All connections of a plate washer leave through its back. Datum: x from the middle, z from the bench, in mm; places as x/z.

Structure: M4 screws rise through the base (z 10) at x −180/−60/20/180, 9 ahead of the panel's inner face. Side housings have inner faces at x ±207 and M4 at ±215.5, z 35/135. The top cover rests on the panel at z 159.

Units:
- mains inlet, body 47 x 27, at 150/52, M3 at 150/32 and 150/72
- 60 mm fan at 70/52, screws on 50 square
- M10 hose ports at −176/122, −138/122, −100/122, −157/86, −16/34
- trap: 8 mm spigot at −41/122, M3 10 above and below
- M8 sockets: x 98/118/138/158, z 140
- USB-B at 92/115.6
- board shelf: M4 at x −20/65/150, z 90
- M4 earth stud at 188/40

Fingers must not reach the fan. Hoses may drip. 400 a year.

So many openings in one face suit laser-cut sheet: they cost little more than a blank panel, and earthed steel is right behind a mains inlet. The panel is 1.2 mm steel DC01, folded and powder coated. The coat would insulate the earth terminal, so a circle of 10 mm round the earth stud is masked on the inner face and stays bare.

Two folds give the thin sheet its stiffness and do its joining. The lower flange, 17 deep, stands on the base and takes four pressed-in M4 nuts. The upper one, 13 deep, carries the top cover. Both are 412 long and pass between the side housings with 1 mm free at each end. The upright face runs on to 444 as flat ears, which the screws into the side housings hold.

The fan has no separate guard. Nine slots, 4 high at a pitch of 6, fill a circle of 56 mm and keep fingers out.

Holes are 10.5 for M10 ports, 8.5 for sockets and the trap's spigot, and 5 where M4 meets housings or shelf, to take up the folds' tolerance.

The part in build123d (millimetres):

```python
"""Rear panel: y = 0 is its inner face, and z = 0 its foot, 10 above the bench."""

import math
from build123d import *

CLEAR = {2.5: 2.9, 3: 3.4, 4: 4.5, 5: 5.5}
LOOSE = 5  # for M4 screws that join bent, bonded or acrylic pieces
CLINCH = {3: (4.2, 6.3, 1.5), 4: (5.4, 7.9, 2)}  # shank, body, height
WIDTH, DEPTH, HEIGHT = 448, 382, 163
FLOOR = 10  # top of the base
PANEL_T = 1.2
BRACKET_T = 1.5
PANEL_GAP = 0.5
CHEEK_T = 17
INSIDE = WIDTH / 2 - CHEEK_T  # half the width between the cheeks
CHEEK_X = WIDTH / 2 - CHEEK_T / 2
CHEEK_SCREW_Z = (35, 135)
TOP_T = 4
CEILING = HEIGHT - TOP_T
SUCTION_Z = 86
REAR_HALF = INSIDE - 1
SELECTOR_X = (-176, -138, -100)
SUPPLY_PORTS, WASTE_PORT, EXHAUST_PORT = [(x, 122) for x in SELECTOR_X], (SELECTOR_X[0] + 19, SUCTION_Z), (-16, 34)
PORTS = [*SUPPLY_PORTS, WASTE_PORT, EXHAUST_PORT]
PORT_HOLE = 10.5
TRAP_AT = (-41, 122)
TRAP_HOLES = 20
TRAP_SPIGOT = (8, 3)
REAR_EARTH_AT = (188, 40)
INLET_AT, INLET_CUT, INLET_HOLES = (150, 52), (47.5, 27.5), 40  # IEC 60320 C14
FAN_AT = (70, 52)
FAN_HOLES = 50
TRAY_TOP = 100
TRAY_SCREWS = [(x, 90) for x in (-20, 65, 150)]
STANDOFF_L = 10
BOARD_T = 1.6
BOARD_Z = TRAY_TOP - BRACKET_T + STANDOFF_L
MAIN_BOARD_AT = (114, 342)
USB_X, USB_CUT = -22, (14, 13)  # USB type B
SOCKETS, SOCKET_HOLE = [(MAIN_BOARD_AT[0] - 16 + 20 * k, 140) for k in range(4)], 8.5
REAR_SCREWS = [(x, DEPTH - 9) for x in (-180, -60, 20, 180)]
REAR_PROFILE = [(-17, PANEL_T / 2), (PANEL_T / 2, PANEL_T / 2), (PANEL_T / 2, CEILING - FLOOR - PANEL_T / 2), (-13, CEILING - FLOOR - PANEL_T / 2)]
ABOVE = Rot(0, 0, 0)
REAR = Rot(-90, 0, 0)


def grid(centre, across, along):
    """The corners of a rectangle of holes; a size of 0 gives a pair."""
    return sorted({(centre[0] + i * across / 2, centre[1] + j * along / 2) for i in (-1, 1) for j in (-1, 1)})


def holes(side, places, d, depth):
    with Locations(*(Pos(*p) * side for p in places)):
        Hole(d / 2, depth)


def bent_section(plane, middle, t, r):
    """The edge of a bent sheet, from the corners of its middle line."""
    corners = [Vector(*p) for p in middle]
    ways = [(b - a).normalized() for a, b in zip(corners, corners[1:])]
    normals = [Vector(-w.Y, w.X) for w in ways]
    mitres = [normals[0], *((m + n) / (1 + m.dot(n)) for m, n in zip(normals, normals[1:])), normals[-1]]
    left, right = ([p + m * (side * t / 2) for p, m in zip(corners, mitres)] for side in (1, -1))
    with BuildSketch(plane) as section:
        with BuildLine():
            Polyline(*right, *left[::-1], close=True)
        make_face()
        for k in range(1, len(corners) - 1):
            inner, outer = (left[k], right[k]) if ways[k - 1].cross(ways[k]).Z > 0 else (right[k], left[k])
            fillet(section.vertices().sort_by_distance(inner)[0], r)
            fillet(section.vertices().sort_by_distance(outer)[0], r + t)
    return section.sketch


TRAP_SCREWS = grid(TRAP_AT, 0, TRAP_HOLES)
EAR_SCREWS = [(side * CHEEK_X, z) for side in (-1, 1) for z in CHEEK_SCREW_Z]

def on_panel(places):
    return [(x, PANEL_T, z - FLOOR) for x, z in places]

with BuildPart() as panel:
    extrude(bent_section(Plane.YZ, REAR_PROFILE, PANEL_T, PANEL_T), amount=REAR_HALF, both=True)
    with BuildSketch(Plane.XZ):
        with Locations((0, (CEILING - FLOOR) / 2)):
            RectangleRounded(WIDTH - 4, CEILING - FLOOR - 14, 4)
    extrude(amount=-PANEL_T)
    with BuildSketch(Plane.XZ):
        with Locations((INLET_AT[0], INLET_AT[1] - FLOOR)):
            RectangleRounded(*INLET_CUT, 1)
        with Locations((MAIN_BOARD_AT[0] + USB_X, BOARD_Z + BOARD_T + 5.5 - FLOOR)):
            RectangleRounded(*USB_CUT, 1)
        for row in range(-4, 5):
            with Locations((FAN_AT[0], FAN_AT[1] - FLOOR + 6 * row)):
                SlotOverall(2 * round(math.sqrt(28**2 - (6 * row) ** 2)), 4)
    extrude(amount=-PANEL_T, mode=Mode.SUBTRACT)
    holes(REAR, on_panel(PORTS), PORT_HOLE, PANEL_T)
    holes(REAR, on_panel([TRAP_AT]), TRAP_SPIGOT[0] + PANEL_GAP, PANEL_T)
    holes(REAR, on_panel(TRAP_SCREWS), CLEAR[3], PANEL_T)
    holes(REAR, on_panel(SOCKETS), SOCKET_HOLE, PANEL_T)
    holes(REAR, on_panel([REAR_EARTH_AT]), 4, PANEL_T)
    holes(REAR, on_panel(EAR_SCREWS + TRAY_SCREWS), LOOSE, PANEL_T)
    holes(REAR, on_panel(grid(FAN_AT, FAN_HOLES, FAN_HOLES)), CLEAR[5], PANEL_T)
    holes(REAR, on_panel(grid(INLET_AT, 0, INLET_HOLES)), CLINCH[3][0], PANEL_T)
    holes(ABOVE, [(x, y - DEPTH, PANEL_T) for x, y in REAR_SCREWS], CLINCH[4][0], PANEL_T)

result = panel.part
```
